Design the rear end shield of a servo motor, which carries the rear bearing and the encoder. It closes a cross-shaped aluminium housing, 130 mm over its flats, with a 121 H7 bore 5.5 mm deep and four M6 threads on a 132 mm circle, the first 30° from horizontal. Taking the housing's end face as datum, the 47 mm outer ring of a 6204 bearing lies from 12 mm inside to 2 mm outside it. A wave washer, 46.6 × 39.2 mm, works behind the ring at a height of 1.1 mm and gives 90 N; the ring must be free to slide. The radial load is 582 N. An 18 mm shaft tail passes through. Inside the housing, the potted winding ends 5.5 mm from the datum, round a 58 mm bore, and the rotor's core ends 16 mm from it. The encoder's two feet (M3, 64 mm apart on the horizontal) and its sealed cover (M4, 72 mm square) seat on one plane 10 mm outside the datum. Coolant must stay out. Yearly need: 10,000.

Bosses, a bearing hub and a hollowed plate in one piece suit a die casting in A380, machined only where it fits, seals or takes screws. The bearing seat is 47 H7. Its floor has to lie 2 + 1.1 = 3.1 mm outside the joint face; its depth is held to ±0.05 mm, since any error changes the washer's force.

The spigot is 120.96 mm across, with a groove 118.6 mm in diameter that leaves 1.2 mm for a 1.5 mm O-ring. A 50 mm dish, 3 mm deep, is sunk into the outer plane behind the bearing. It brings the wall under the seat down to 3.9 mm, near that of the rest of the casting, so it is less likely to be porous.

The M3 and M4 threads end blind in bosses, with about 2.5 mm of metal beyond the drill, so no screw opens a way into the motor. The shaft hole is 21 mm.

The model, in build123d:

```python
"""Rear shield. z runs outward along the shaft and y points up; the housing's end face, the datum, lies at z = 150."""

import math
from build123d import *

FRAME = 130
STOCK = 0.6  # left on faces that are machined
CORE_DRAFT = 3
SHIELD_PCD = 132
SHIELD_ANGLE = 30
CLEARANCE = {2.5: 2.9, 3: 3.4, 4: 4.5, 5: 5.5, 6: 6.6}
TAP_DRILL = {2.5: 2.05, 3: 2.5, 4: 3.3, 5: 4.2, 6: 5}
HOUSING_REAR = 150
ARM_W = 79.2
SHELL_D = 128
SPIGOT_D = 121
SPIGOT_PLAY = 0.04
SPIGOT_H = 5
SPIGOT_INNER_D = 114.6
SEAL_GROOVE_D, SEAL_GROOVE_W = 118.6, 2
REAR_BEARING = (20, 47, 14, 7.9, 8)
REAR_BEARING_Z = 138
WAVE_FITTED = 1.1
WAVE_Z = REAR_BEARING_Z + REAR_BEARING[2]
REAR_SEAT_FLOOR = WAVE_Z + WAVE_FITTED
REAR_FACE = 156
PAD_Z = 160
PAD_W, PAD_CORNER = 92, 10
REAR_HUB_D, REAR_HUB_Z = 55, 137.5
REAR_SHAFT_HOLE = 21
DISH_D, DISH_DEPTH = 50, 3  # air between shield and encoder; keeps the wall under the bearing seat even
COVER_SCREW_PITCH = 72
BASE_PCD = 64  # feet of the encoder's leaf coupling
COVER_TAP, BASE_TAP = (8.5, 10.5), (7, 9)  # thread and drill depth
UP = (Align.CENTER, Align.CENTER, Align.MIN)
DOWN = (Align.CENTER, Align.CENTER, Align.MAX)


def polar(radius, degrees):
    return radius * math.cos(math.radians(degrees)), radius * math.sin(math.radians(degrees))


def around(diameter, count, first):
    return [polar(diameter / 2, first + 360 * k / count) for k in range(count)]


def square(pitch):
    return [(x * pitch / 2, y * pitch / 2) for x, y in ((1, 1), (-1, 1), (-1, -1), (1, -1))]


def at_height(points, z):
    return [(x, y, z) for x, y in points]


SHIELD_SCREWS = around(SHIELD_PCD, 4, SHIELD_ANGLE)
COVER_SCREWS = square(COVER_SCREW_PITCH)
BASE_SCREWS = around(BASE_PCD, 2, 0)


def half_section(points, rounded=(), radius=1):
    """A section (radius, z) for revolving about z; the corners with the given numbers are rounded."""
    with BuildSketch(Plane.XZ) as section:
        Polygon(*points, align=None)
        if rounded:
            fillet([section.vertices().sort_by_distance((*points[k], 0))[0] for k in rounded], radius)
    return section.sketch


def cored(face, depth, angle, floor_radius):
    """The hollow that a core leaves: the face sunk along z (against it for a negative depth), with draft and a rounded floor."""
    with BuildPart() as core:
        extrude(face, amount=depth, dir=(0, 0, 1))
        draft(core.faces().sort_by(Axis.Z)[1:-1], Plane.XY.offset(face.center().Z), math.copysign(angle, depth))
        fillet(core.edges().group_by(Axis.Z)[-1 if depth > 0 else 0], floor_radius)
    return core.part


def cross_outline(inset=0, shell=SHELL_D):
    """The body's outline: four flats on a round shell, the corners left free for the mounting bolts."""
    with BuildSketch() as cross:
        RectangleRounded(FRAME - 2 * inset, ARM_W - 2 * inset, 0.6)
        RectangleRounded(ARM_W - 2 * inset, FRAME - 2 * inset, 0.6)
        Circle(shell / 2)
        fillet([v for v in cross.vertices() if abs(math.hypot(v.X, v.Y) - shell / 2) < 0.01], 3)
    return cross.sketch


def pad_outline(inset=0):
    with BuildSketch() as pad:
        Rectangle(PAD_W - 2 * inset, PAD_W - 2 * inset)
        chamfer(pad.vertices(), PAD_CORNER - inset / 2)
        fillet(pad.vertices(), 3)
    return pad.sketch


def spigot_waste(face, way):
    """What is turned off round a shield's spigot, which stands on the joint face at z = face."""
    r, groove, land = (SPIGOT_D - SPIGOT_PLAY) / 2, SEAL_GROOVE_D / 2, (SPIGOT_H - SEAL_GROOVE_W) / 2
    rows = [(FRAME, 0), (r, 0), (r, land), (groove, land), (groove, land + SEAL_GROOVE_W), (r, land + SEAL_GROOVE_W),
            (r, SPIGOT_H - 0.5), (r - 0.5, SPIGOT_H), (SPIGOT_INNER_D / 2 - 2, SPIGOT_H), (SPIGOT_INNER_D / 2 - 2, SPIGOT_H + 2), (FRAME, SPIGOT_H + 2)]
    return half_section([(radius, face + way * h) for radius, h in rows])


def rear_shield_casting():
    joint, pad, seat = HOUSING_REAR - STOCK, PAD_Z + STOCK, REAR_BEARING[1] / 2
    spigot_end, hub_end, floor = joint - SPIGOT_H, REAR_HUB_Z - STOCK, REAR_SEAT_FLOOR - STOCK
    with BuildPart() as casting:
        extrude(Pos(0, 0, joint) * cross_outline(), amount=REAR_FACE - joint, taper=1)
        extrude(Pos(0, 0, REAR_FACE) * pad_outline(), amount=pad - REAR_FACE, taper=CORE_DRAFT)
        fillet(casting.faces().filter_by(Plane.XY).sort_by(Axis.Z)[1].inner_wires()[0].edges(), 1)
        # dished inside, spigot and bearing hub
        with Locations((0, 0, joint)):
            Cylinder(SPIGOT_INNER_D / 2 + 1, 3, align=UP, mode=Mode.SUBTRACT)
            Cylinder(DISH_D / 2 + 1, pad - joint, align=UP, mode=Mode.SUBTRACT)
        add(cored(Pos(0, 0, joint + 3) * pad_outline(4).face(), REAR_FACE - joint - 3, 10, 1), mode=Mode.SUBTRACT)
        revolve(half_section([(SPIGOT_INNER_D / 2, joint + 3), (SPIGOT_INNER_D / 2 + 0.5, spigot_end), (SPIGOT_D / 2 + 0.35, spigot_end),
                              (SPIGOT_D / 2 + 0.6, joint), (SPIGOT_D / 2 + 0.6, joint + 3)]), Axis.Z)
        revolve(half_section([
            (REAR_SHAFT_HOLE / 2 - STOCK, floor), (seat - 0.8, floor), (seat - 0.2, hub_end), (REAR_HUB_D / 2, hub_end), (REAR_HUB_D / 2 + 0.7, REAR_FACE),
            (REAR_HUB_D / 2 + 3, REAR_FACE), (REAR_HUB_D / 2 + 3, pad), (DISH_D / 2, pad), (DISH_D / 2 - 0.5, PAD_Z - DISH_DEPTH),
            (REAR_SHAFT_HOLE / 2 - 0.2, PAD_Z - DISH_DEPTH)], (4,), 1.5), Axis.Z)
        # bosses for the tapped holes
        with Locations(*at_height(COVER_SCREWS, REAR_FACE)):
            Cone(3.5, 4.1, 9, align=DOWN)
        with Locations(*at_height(COVER_SCREWS, pad)):
            Cone(1.25, 1.55, 7.5, align=DOWN, mode=Mode.SUBTRACT)
        with BuildSketch(Plane.XY.offset(REAR_FACE)):
            with PolarLocations(BASE_PCD / 2 - 2, len(BASE_SCREWS)):
                SlotCenterToCenter(4, 7)
        extrude(amount=-7.5, taper=CORE_DRAFT)
    return casting.part


seat, floor, hole = REAR_BEARING[1] / 2, REAR_SEAT_FLOOR, REAR_SHAFT_HOLE / 2
with BuildPart() as shield:
    add(rear_shield_casting())
    revolve(spigot_waste(HOUSING_REAR, -1), Axis.Z, mode=Mode.SUBTRACT)
    # bearing seat 47 H7, shaft hole and encoder pad
    revolve(half_section([
        (0, REAR_HUB_Z - 2), (REAR_HUB_D / 2 + 2, REAR_HUB_Z - 2), (REAR_HUB_D / 2 + 2, REAR_HUB_Z), (seat + 0.5, REAR_HUB_Z), (seat, REAR_HUB_Z + 0.5),
        (seat, floor), (hole, floor), (hole, PAD_Z), (FRAME, PAD_Z), (FRAME, PAD_Z + 2), (0, PAD_Z + 2)]), Axis.Z, mode=Mode.SUBTRACT)
    with Locations(*at_height(SHIELD_SCREWS, REAR_FACE)):
        Hole(CLEARANCE[6] / 2)
    for places, size, (thread, drilled) in ((COVER_SCREWS, 4, COVER_TAP), (BASE_SCREWS, 3, BASE_TAP)):
        with Locations(*at_height(places, PAD_Z)):
            Hole(size / 2, thread)
            Hole(TAP_DRILL[size] / 2, drilled)

result = shield.part
```
